- Stops a ball bearing from sliding out of its seat when a robot's gear pushes the motor shaft endwise.
- Bearing: 35 × 47 × 7 mm, flush with the face of the plate that holds it (z = 0). Only its outer ring may be touched.
- Plate: a flat face from Ø47 to Ø70, with three M2 threads on a 58 mm circle, 120° apart.
- A shaft collar Ø38 turns in the middle.
- Motor windings begin at z = 3, and the surrounding bore is Ø70.
- Endwise push: about 110 N at the gear's peak; design for 200 N.
- Dry, inside a closed housing.
- 2,400 a year.

There is only 3 mm between the plate and the windings, so the retainer is a flat ring 2 mm thick with countersunk screws. Nothing stands above it, and 1 mm stays free.

Its bore is 44 mm. That laps the bearing's outer ring by 1.5 mm and clears the turning collar by 3 mm. The outside is 69.4 mm, so it drops into the 70 mm bore with 0.3 mm to spare all round.

At 200 N each M2 screw takes 67 N, or about 32 MPa on its stress area of 2.07 mm². If the ring levers on its outer edge, that about doubles, which is still little for a steel screw. The countersinks are 1 mm deep and leave nearly 1 mm of plate under the heads.

A flat ring with three holes needs no tooling: it is cut by laser from 5052 sheet, then countersunk.

CAD program (CadQuery, mm):

```python
"""Bearing retainer large. Clamps the front bearing's outer ring, so that the gear's thrust can't move the shaft toward the encoder's sensors."""

import math
import cadquery as cq

CLEARANCE = {2: 2.4, 2.5: 2.9, 3: 3.4, 6: 6.6}
SUNK_HEAD = {2: 4.48, 2.5: 5.6, 3: 6.72}  # ISO 10642
RETAINER_T = 2
RETAINER_LAP = 1.5
RETAINER_SCREW = 2
RETAINER_ANGLES = (0, 120, 240)


def sin(a):
    return math.sin(math.radians(a))


def cos(a):
    return math.cos(math.radians(a))


def polar(r, a):
    return r * cos(a), r * sin(a)


stator_d = 70
front_d = 35
front_bearing = front_d + 12
retainer_pcd = (front_bearing + stator_d - 1) / 2

bore, outside = front_bearing - 2 * RETAINER_LAP, stator_d - 0.6

result = (
    cq.Workplane("XY")
    .circle(outside / 2)
    .circle(bore / 2)
    .extrude(RETAINER_T)
    .faces(">Z")
    .workplane(origin=(0, 0, 0))
    .pushPoints([polar(retainer_pcd / 2, a) for a in RETAINER_ANGLES])
    .cskHole(CLEARANCE[RETAINER_SCREW], SUNK_HEAD[RETAINER_SCREW], 90)
)
```
